- Channel that guides patch cords across a rack and holds a snap-on cover. Datum: middle of its back; depths run forward.
- Steel panel behind: ovals 120 x 26 mm at 107.5 mm left and right; 2.5 mm rivets at (±202, 0) and (±36, ±9) mm, set from the front with a straight 5 mm tool.
- Cover, 440 mm long: square lips at depth 48, edges 14.6 mm from the middle; inner face at 50.3. Tips seat 16.8 mm from the middle on a 40° slope and must press outward. Lip backs slope 50° to the push.
- Rack unit 44.45 mm high; screw heads, 12 mm across, at ±232.5 mm.
- 24 cords of 5.5 to 6 mm enter above and below, each kept with the cover off; room for 20 at 40% fill.
- 50 N of cords on the lower wall; 20 to 50 °C.
- 30,000 a year.

One section serves the whole length, so it is extruded in rigid PVC, sawn to 440 mm, then routed. That length leaves 6.5 mm to the screw heads.

The 24 slots in each wall turn it into a row of springy fingers, about 1.9 mm thick at the root and 1.6 mm at the knee. Each ends in a 2 mm tongue that fits between the cover's lip and face. Free tips stand at 17.8 mm, so the cover bends them in by 1 mm and they press outward. Passing the lip takes 3.2 mm, a strain of about 0.7% if only the fingers bend.

Slots are 8 mm wide, with barbs that narrow the mouth to 4.5 mm: a 5.5 mm cord stays in, and a 4 mm cutter gets through.

The middle rivets fix the duct. Its end holes are 3.8 mm long, since PVC outgrows steel there by 202 × 58e-6 × 30 = 0.35 mm. The floor strips beside the ovals are narrow and will twist under load.

The part in FreeCAD (millimetres):

```python
"""Duct. Origin: the middle of the back of the floor."""

from math import radians, sin, sqrt, tan
import FreeCAD as App
import Part
from FreeCAD import Vector

OVALS, OVAL_PITCH, OVAL_L, OVAL_W = 2, 215, 120, 26
END_PITCH = 404  # a rivet at each end
WEB_PITCH_Y, WEB_PITCH_Z = 72, 18  # four rivets between the ovals hold the floor beside both walls
RIVET_HOLE = 2.8
END_SLOT_L = 3.8  # the duct's end holes are oblong, for the PVC to grow with heat
DUCT_L, DUCT_H, DUCT_D = 440, 39.5, 50
WALL, FINGER_T = 2, 1.6  # the floor and a wall's root; a finger tapers to its knee
CORNER_R, KNEE_H, KNEE_R = 2, 38.5, 7
CROOK_Z, CROOK_R = 13.2, 0.5  # a round root where the knee meets the back of the tongue
TONGUE_W, TONGUE_T, HEEL_R = 6, 2, 0.8  # the flat tip of a finger
SLOTS, SLOT_PITCH, SLOT_W, SLOT_ROOT = 24, 18, 8, 12.5
MOUTH_W, BARB_R = 4.5, 1.5  # round barbs at the finger tips keep cords of 5 and more in their slots
COVER_T = 2
SEAT_Z = 16.8
LEAD_IN = 50
NOSE = 40  # degrees between a tongue's bevel and the push; it wedges on a like slope in the groove
LAND, EDGE_R = 0.4, 0.2  # blunt edges on the tongue
PLAY = 0.3  # in front of a seated tongue
PRELOAD = 1  # the fingers are drawn free; the cover holds each row bent in by this much
FACE_D, HOOK_D = DUCT_D + PLAY + COVER_T, DUCT_D - TONGUE_T
TIP_Z = SEAT_Z + PRELOAD
HEEL_Z = TIP_Z - TONGUE_W
BARB_Y, BARB_D = MOUTH_W / 2 + BARB_R, DUCT_D - BARB_R  # a barb's centre
SLOT_END = BARB_D - sqrt((SLOT_W / 2 + BARB_R) ** 2 - BARB_Y ** 2)  # the centre of a slot's round front end


def oblong(length, width, y):
    """A cutter through the floor with round ends, long in y."""
    reach, radius = (length - width) / 2, width / 2
    left, right = y - reach, y + reach
    outline = Part.Wire([
        Part.LineSegment(Vector(0, left, -radius), Vector(0, right, -radius)).toShape(),
        Part.Arc(Vector(0, right, -radius), Vector(0, right + radius, 0), Vector(0, right, radius)).toShape(),
        Part.LineSegment(Vector(0, right, radius), Vector(0, left, radius)).toShape(),
        Part.Arc(Vector(0, left, radius), Vector(0, left - radius, 0), Vector(0, left, -radius)).toShape(),
    ])
    return Part.Face(outline).extrude(Vector(-WALL, 0, 0))


def floor_openings():
    """The floor's cable ovals, four round rivet holes and, at the ends, two oblong ones."""
    openings = [oblong(OVAL_L, OVAL_W, (i - (OVALS - 1) / 2) * OVAL_PITCH) for i in range(OVALS)]
    for side in (-1, 1):
        for z in (-WEB_PITCH_Z / 2, WEB_PITCH_Z / 2):
            openings.append(Part.makeCylinder(
                RIVET_HOLE / 2, WALL, Vector(0, side * WEB_PITCH_Y / 2, z), Vector(-1, 0, 0)))
        openings.append(oblong(END_SLOT_L, RIVET_HOLE, side * END_PITCH / 2))
    return openings


def symmetric_section(corners):
    """A section from the corners (depth, height, radius) of its upper half."""
    corners = corners + [(depth, -height, radius) for depth, height, radius in reversed(corners)]
    points = [Vector(-depth, -DUCT_L / 2, height) for depth, height, _ in corners]
    arcs = []
    for i, corner in enumerate(points):
        radius = corners[i][2]
        back = (points[i - 1] - corner).normalize()
        ahead = (points[(i + 1) % len(points)] - corner).normalize()
        half = back.getAngle(ahead) / 2
        reach = radius / tan(half)
        middle = corner + (back + ahead).normalize() * (radius / sin(half) - radius)
        arcs.append((corner + back * reach, middle, corner + ahead * reach))
    edges = []
    for i, arc in enumerate(arcs):
        edges.append(Part.LineSegment(arcs[i - 1][2], arc[0]).toShape())
        edges.append(Part.Arc(*arc).toShape())
    return Part.Face(Part.Wire(edges))


def duct_section():
    """Floor, tapered wall, a knee that slopes like the cover's lip, and a bevelled tongue that points outward."""
    def knee(z, inside=0):
        return HOOK_D - (z - CROOK_Z) / tan(radians(LEAD_IN)) - inside / sin(radians(LEAD_IN)), z

    return symmetric_section([
        (0, DUCT_H / 2, CORNER_R), (*knee(KNEE_H / 2), KNEE_R), (*knee(CROOK_Z), CROOK_R),
        (HOOK_D, TIP_Z, EDGE_R), (HOOK_D + LAND, TIP_Z, EDGE_R),
        (DUCT_D, TIP_Z - (TONGUE_T - LAND) * tan(radians(NOSE)), EDGE_R), (DUCT_D, HEEL_Z, HEEL_R),
        (*knee(HEEL_Z, FINGER_T), HEEL_R), (*knee(KNEE_H / 2 - FINGER_T, FINGER_T), KNEE_R - FINGER_T),
        (WALL, DUCT_H / 2 - WALL, CORNER_R)])


def cord_slot():
    """A slot with round ends, open at the front between two barbs."""
    def at(y, depth):
        return Vector(-depth, y, -DUCT_H)

    radius = SLOT_W / 2
    end, barb = at(0, SLOT_END), at(BARB_Y, BARB_D)
    toward_barb = (barb - end).normalize()
    neck = end + toward_barb * radius
    bend = end + (toward_barb + Vector(0, 1, 0)).normalize() * radius
    outline = Part.Wire([
        Part.Arc(at(-radius, SLOT_ROOT + radius), at(0, SLOT_ROOT), at(radius, SLOT_ROOT + radius)).toShape(),
        Part.LineSegment(at(radius, SLOT_ROOT + radius), at(radius, SLOT_END)).toShape(),
        Part.Arc(at(radius, SLOT_END), bend, neck).toShape(),
        Part.Arc(neck, at(MOUTH_W / 2, BARB_D), at(BARB_Y, DUCT_D)).toShape(),
        Part.LineSegment(at(BARB_Y, DUCT_D), at(BARB_Y, FACE_D)).toShape(),
        Part.LineSegment(at(BARB_Y, FACE_D), at(-BARB_Y, FACE_D)).toShape(),
        Part.LineSegment(at(-BARB_Y, FACE_D), at(-BARB_Y, DUCT_D)).toShape(),
        Part.Arc(at(-BARB_Y, DUCT_D), at(-MOUTH_W / 2, BARB_D), at(-neck.y, -neck.x)).toShape(),
        Part.Arc(at(-neck.y, -neck.x), at(-bend.y, -bend.x), at(-radius, SLOT_END)).toShape(),
        Part.LineSegment(at(-radius, SLOT_END), at(-radius, SLOT_ROOT + radius)).toShape(),
    ])
    return Part.Face(outline).extrude(Vector(0, 0, 2 * DUCT_H))


slot = cord_slot()
slots = [slot.translated(Vector(0, (i - (SLOTS - 1) / 2) * SLOT_PITCH, 0)) for i in range(SLOTS)]

duct = duct_section().extrude(Vector(0, DUCT_L, 0))
duct = duct.cut(slots)
duct = duct.cut(floor_openings())

result = duct
Part.show(result)
```
